Two of these pins, 60 a year, form the wrist hinge of a child's prosthetic hand, with bare skin just inside them. Outward from the inner face of the forearm shell's ear, each meets a recess 1.6 mm deep and 9.3 mm high, reaching 3.35 mm toward the hand and 2.35 toward the elbow, then a 7.2 mm hole to 5.6 mm; after a 0.5 mm gap comes the palm's ear, 5 mm thick, with a 7.3 mm bore over its first 3.4 mm, which swings on the pin and loads it with up to 120 N along the arm and 55 across. A ring-shaped cap with a 6.0 mm bore covers the outside, reaches 1.4 mm into the palm's ear and must be held on by the pin: its ledge lies 3.8 mm beyond the palm ear's outer face, at the floor of a recess 9.5 mm wide and 1.6 deep, and it may turn on the pin.

Most of the load runs along the arm, so I split this pin in the middle and lay the slit that way. Both legs then meet the load on edge. The pull acts 2.2 mm outside the shell's ear, which bends them at 120 × 2.2/(2 × 1.6 × 4.9²/6) = 21 MPa. The 55 N across presses on a leg's flat side and is to be tested.

A rectangular head, 9 × 5.4 × 1.6 mm, fills the recess flush with the inner face, keeps off the skin and stops the pin turning.

Further out the pin narrows to a round 5.8 mm neck, on which the cap can turn. The legs are 9.6 mm long and 1.6 thick. Their barbs close by 0.45 mm a side through the 6.0 mm bore, at 1.5 × 1.6 × 0.45/9.6² = 1.2 % strain, then open behind the ledge with square backs and end flush with the cap.

I print it in solid PLA on a flat, both legs on the bed, so they spring along the layers.

The part in build123d (millimetres):

```python
"""Wrist pin. x runs outward from under the head, 1.6 mm outside the inner face of the shell's ear, and z toward the hand. Solid through the gauntlet's ear, so that the palm bears at the legs' root. Both legs lie on the bed, and their barbs open in the cap's recess."""

from collections import namedtuple
from build123d import *

GAP = 0.5  # between faces that pass each other
PUSH_FIT = 0.2  # seats that don't turn
Pin = namedtuple("Pin", "d under over head waist leg root neck barb barb_l")
WRIST_PIN = Pin(d=7, under=2.2, over=3.2, head=(1.6, 9, 5.4), waist=5.8, leg=9.6, root=1.6, neck=1.6, barb=0.55, barb_l=1.4)
BARB_LAND = 0.4
END_PLAY = 0.2
WAIST_R = 2
CAP_FLOOR = 3.6
CAP_GAP = 0.2
CAP_SPIGOT_L = 1.6
EAR_IN = 27
EAR_T = 5
CUFF_HALF_FRONT = EAR_IN - GAP
CUFF_EAR_T = 5.6
WRIST_SEAT = CUFF_HALF_FRONT - CUFF_EAR_T + WRIST_PIN.head[0]
CAP_Y = EAR_IN + EAR_T + CAP_GAP


def about(size, middle=0):
    """Both ends of a size that lies about a middle."""
    return middle - size / 2, middle + size / 2


def mirrored(half):
    """Corners of an outline that is the same on both sides of its x axis."""
    return half + [(x, -y) for x, y in reversed(half)]


def pin_head(size):
    """A pin's rectangular head, which stands on the bed."""
    with BuildPart() as head:
        with BuildSketch(Plane.XY.offset(-size.under)):
            RectangleRounded(*size.head[:2], 0.3, align=(Align.MAX, Align.CENTER))
        extrude(amount=size.head[2])
    return head.part


size, collar = WRIST_PIN, CAP_SPIGOT_L + CAP_FLOOR + 2 * END_PLAY
shoulder, flank = CAP_Y + CAP_FLOOR - WRIST_SEAT + END_PLAY, size.waist / 2
end, crest, slit, mouth = shoulder + size.barb_l, flank + size.barb, flank - size.root, flank - size.neck
root = shoulder - size.leg + slit
with BuildPart() as pin:
    # Shank and nose; the waist is round where the cap may turn
    with BuildSketch(Plane.YZ):
        Circle(size.d / 2)
    extrude(amount=shoulder)
    with BuildSketch():
        Polygon((root, size.d - flank), (shoulder - collar, flank), (shoulder, flank), (shoulder, size.d - flank), align=None)
    revolve(axis=Axis.X, mode=Mode.SUBTRACT)
    with BuildSketch(Plane.YZ.offset(shoulder)):
        SlotOverall(2 * crest, size.waist)
    extrude(amount=size.barb_l)
    # Outline between the two flats: waist, barbs and their lead-ins
    with BuildSketch(Plane.XY.offset(-size.under)) as outline:
        half = [(0, size.d), (root - size.d / 2, size.d), (root, flank), (shoulder, flank), (shoulder, crest), (shoulder + BARB_LAND, crest), (end, flank - PUSH_FIT)]
        Polygon(*mirrored([(x, -y) for x, y in half]), align=None)
        fillet([outline.vertices().sort_by_distance((root, y, 0))[0] for y in about(size.waist)], WAIST_R)
        # The slit has a round root and parallel sides, so that the legs are as thick at the neck as at the root
        Polygon(*mirrored([(root, -slit), (shoulder, -mouth), (end, -mouth)]), align=None, mode=Mode.SUBTRACT)
        with Locations((root, 0)):
            Circle(slit, mode=Mode.SUBTRACT)
    extrude(amount=size.under + size.over, mode=Mode.INTERSECT)
    add(pin_head(size))

result = pin.part
```
